Every cable and air line of a hired-out robot enters through one panel at the back of its cast stand. Plugs are changed at each hire, by many hands. Datum: panel centre, seen from outside; mm.

The stand gives:
- an opening 146 x 300, in a pad 178 x 332
- M4 threads at (±80; 0, ±79, ±157) and (0, ±157)

The panel holds:
- four power and signal inlets: body 46 x 22, flange 65 x 27, M3 screws 56 apart
- three user sockets: 14 thread, 28 square flange, M3 on a 21 square
- six air ports: 14 thread, 21 hexagon, 17 nut behind
- two battery boards 80 x 50 inside, on M3 posts at 72 x 40; each cell is changed from outside through a 50 x 32 opening, whose lid has M3 screws at 54 x 40
- a bar for tying cables, on two M3 posts 96 apart, near the top
- an M5 earth stud

Screws are driven from outside. Oil mist. 300 a year.

The fittings' screws are driven from outside and undone often, so the panel itself must hold threads. In 3 mm of steel an M3 has six turns, which aluminium would wear out sooner. S235 sheet is laser cut, tapped in a jig and painted, with threads and earth point masked.

The panel is 176 x 330 mm, 1 mm inside the pad all round, with twelve 4.5 mm holes for the stand's screws.

The four inlets, with the heaviest cables, sit lowest, at (±37, −58) and (±37, −100), which leaves 9 mm between flanges. The earth stud is below them at (0, −135).

The battery openings are on the left at y 0 and 66. Air ports fill the right in two columns 28 mm apart, enough for 21 mm hexagons, which measure 24 over their corners. The user sockets are in a row at y 120, 32 mm apart. The tie bar's posts are at (±48, 143).

Every fitting's body stays within the 146 x 300 opening.

CAD program (CadQuery, mm):

```python
"""Base panel."""

import cadquery as cq

CLEAR = {2: 2.4, 2.5: 2.9, 3: 3.4, 4: 4.5, 5: 5.5, 6: 6.6, 8: 9}
PANEL = (176, 330)
PANEL_T = 3
PANEL_SCREWS = [(x, y) for x in (-80, 80) for y in (-157, -79, 0, 79, 157)] + [(0, -157), (0, 157)]
PANEL_USER = [(-53, 120), (-21, 120), (11, 120)]
PANEL_AIR = [(x, y) for y in (66, 29, -8) for x in (30, 58)]
PANEL_BATTERY = [(-26, 66), (-26, 0)]
PANEL_POWER, PANEL_SIGNAL = [(-37, -100), (37, -100)], [(-37, -58), (37, -58)]
PORT_HOLE = 14.5
USER_PITCH = 21
INLET, INLET_PITCH = (46, 22), 56
LID_SCREWS = (54, 40)
BATTERY_OPENING = (50, 32)
BATTERY_POSTS = (72, 40)
STAY_POSTS = [(-48, 143), (48, 143)]
EARTH_AT = (0, -135)


def user_screws():
    return [(x + sx * USER_PITCH / 2, y + sy * USER_PITCH / 2) for x, y in PANEL_USER for sx in (-1, 1) for sy in (-1, 1)]


def inlet_screws():
    return [(x + side * INLET_PITCH / 2, y) for x, y in PANEL_POWER + PANEL_SIGNAL for side in (-1, 1)]


def corners(size, places=((0, 0),)):
    return [(x + sx * size[0] / 2, y + sy * size[1] / 2) for x, y in places for sx in (-1, 1) for sy in (-1, 1)]


def panel_threads():
    return user_screws() + inlet_screws() + corners(LID_SCREWS, PANEL_BATTERY)


def rounded_blocks(places, width, height, radius):
    return (
        cq.Workplane("XY")
        .pushPoints(places)
        .rect(width, height)
        .extrude(PANEL_T)
        .edges("|Z")
        .fillet(radius)
    )


result = (
    rounded_blocks([(0, 0)], *PANEL, 7)
    .pushPoints(PANEL_SCREWS)
    .circle(CLEAR[4] / 2)
    .cutBlind(PANEL_T)
    .pushPoints(PANEL_USER + PANEL_AIR)
    .circle(PORT_HOLE / 2)
    .cutBlind(PANEL_T)
    .cut(rounded_blocks(PANEL_POWER + PANEL_SIGNAL, INLET[0] + 0.6, INLET[1] + 0.6, 2))
    .cut(rounded_blocks(PANEL_BATTERY, *BATTERY_OPENING, 5))
    .pushPoints(corners(BATTERY_POSTS, PANEL_BATTERY) + STAY_POSTS)
    .circle(CLEAR[3] / 2)
    .cutBlind(PANEL_T)
    .pushPoints(panel_threads())
    .circle(3 / 2)
    .cutBlind(PANEL_T)
    .pushPoints([EARTH_AT])
    .circle(5 / 2)
    .cutBlind(PANEL_T)
)
```
